Between the hull joint and the motor pod of a drone runs a straight arm, bonded at its inner end (the datum) into a 32.2 mm bore that supports it for 50.5 mm, and at its outer end into a pod whose stop is 446.5 mm away. The rotor axis stands at 518.5 mm, lifts with up to 74 N, and should rise no more than 5.5 mm from the arm's own bending. A 2 mm pin from above at 6.5 mm and 4 mm pegs from above and below at 418.5 mm set the rotor upright; wires run inside, where a dowel near the inner end reaches 15 mm from the axis. Yearly need: 2,400.

Stiffness decides here, not strength. The free lever is 518.5 - 50.5 = 468 mm, and the joints ask for 32 mm outside, which leaves the wall to choose.

With 0.6 mm in 7075-T6 the second moment is 7,297 mm⁴. The rotor rises 74 x 468³ / (3 x 71,000 x 7,297) = 4.9 mm, and the stress is 74 x 468 / 456 = 76 MPa. A 0.5 mm wall would let it rise 5.8 mm, too much. Thicker metal only adds weight, and beyond 1 mm it would touch the dowel; at 0.6 mm the bore is 30.8 mm and clears it by 0.4 mm.

The tube is sawn to 446.5 mm. The pin hole and the two peg holes lie in one plane through the axis, since any twist between them would tilt the rotor.

CAD program (FreeCAD, mm):

```python
"""Arm tube, drawn standing on its inner end (z = 0); -x is the side that faces up on the drone."""

import FreeCAD as App
import Part
from FreeCAD import Vector

ROTOR_RADIUS = 800  # hub centre to rotor axis
COUPLING = 303
PILOT_L = 26
SPIGOT_WEB = 4.5
TUBE_PIN_AT = -15
TUBE_PIN_D = 2
TUBE_D, TUBE_WALL = 32, 0.6
TUBE_STOP = -72
PEG_AT = -100
PEG_D = 4
TUBE_START = COUPLING - PILOT_L + SPIGOT_WEB
TUBE_L = ROTOR_RADIUS + TUBE_STOP - TUBE_START


def rod(d, start, end):
    """A cylinder between two points."""
    way = Vector(*end) - Vector(*start)
    return Part.makeCylinder(d / 2, way.Length, Vector(*start), way)


def plain_tube(d, wall, length):
    outer = Part.makeCylinder(d / 2, length)
    return outer.cut(Part.makeCylinder(d / 2 - wall, length))


TUBE_PIN_HOLE, PEG_HOLE = COUPLING + TUBE_PIN_AT - TUBE_START, ROTOR_RADIUS + PEG_AT - TUBE_START

tube = plain_tube(TUBE_D, TUBE_WALL, TUBE_L)
tube.rotate(Vector(0, 0, 0), Vector(0, 0, 1), 90)
# These holes lie in one plane, and set the rotor's axis upright
tube = tube.cut(rod(TUBE_PIN_D, (0, 0, TUBE_PIN_HOLE), (-TUBE_D, 0, TUBE_PIN_HOLE)))
tube = tube.cut(rod(PEG_D, (TUBE_D, 0, PEG_HOLE), (-TUBE_D, 0, PEG_HOLE)))

result = tube
Part.show(result)
```
